A robot arm's thin ABS cover stands on the rim of a cast frame and is held along its sides by screws from below, so that none show there. The cover has no bosses of its own. Each screw needs something to bite on that belongs to the cover.

- M4 screws come up through the rim and reach 11 mm above it.
- The cover's inside wall is 5 mm from the screw's axis at the rim, and leans toward the axis by 4° as it rises.
- The frame is flat round each screw.
- Someone may pull on the cover with 200 N, shared by four places.
- It must survive repeated opening for service.
- Four per robot, 2000 a year.

An aluminium block glued to the wall gives a metal thread that lasts through repeated opening, and leaves the cover's mould simple. One side must lean by 4°, and the section is the same along its length. I therefore saw the lugs from an extruded 6063 strip and tap them in a jig.

Each lug is 13 mm high, which holds all 11 mm of the screw. It is 9.5 mm wide at the foot and 20 mm long. The leaning side stands 0.05 mm off the wall, for the glue, and bonds over about 260 mm². A quarter of the 200 N pull is 50 N, or 0.2 MPa in the joint.

The foot rests on the frame's rim. Tightening the screw therefore clamps lug to frame and doesn't pull on the glue.

CAD program (FreeCAD, mm):

```python
"""Cover lug."""

import math
import FreeCAD as App
import Part
from FreeCAD import Vector


def slope(degrees):
    return math.tan(math.radians(degrees))


SCALLOP_IN = 9.5
COVER_INSET = 0.7
COVER_DRAFT = 4
COVER_WALL = 2.5
CREASE_STEP = 1.3
LUG_L, LUG_H, LUG_W = 20, 13, 9.5  # glued nuts for the cover's screws


def lug_section():
    """From the cover's wall inward (y) and up (z); the screw's axis is y = 0."""
    wall = COVER_INSET + CREASE_STEP + COVER_WALL - SCALLOP_IN + 0.05
    return [(wall, 0), (wall + LUG_W, 0), (wall + LUG_W, LUG_H), (wall + LUG_H * slope(COVER_DRAFT), LUG_H)]


points = [Vector(-LUG_L / 2, y, z) for y, z in lug_section()]
lug = Part.Face(Part.makePolygon(points + points[:1])).extrude(Vector(LUG_L, 0, 0))
lug = lug.cut(Part.makeCylinder(4 / 2, LUG_H + 2, Vector(0, 0, -1)))

result = lug
Part.show(result)
```
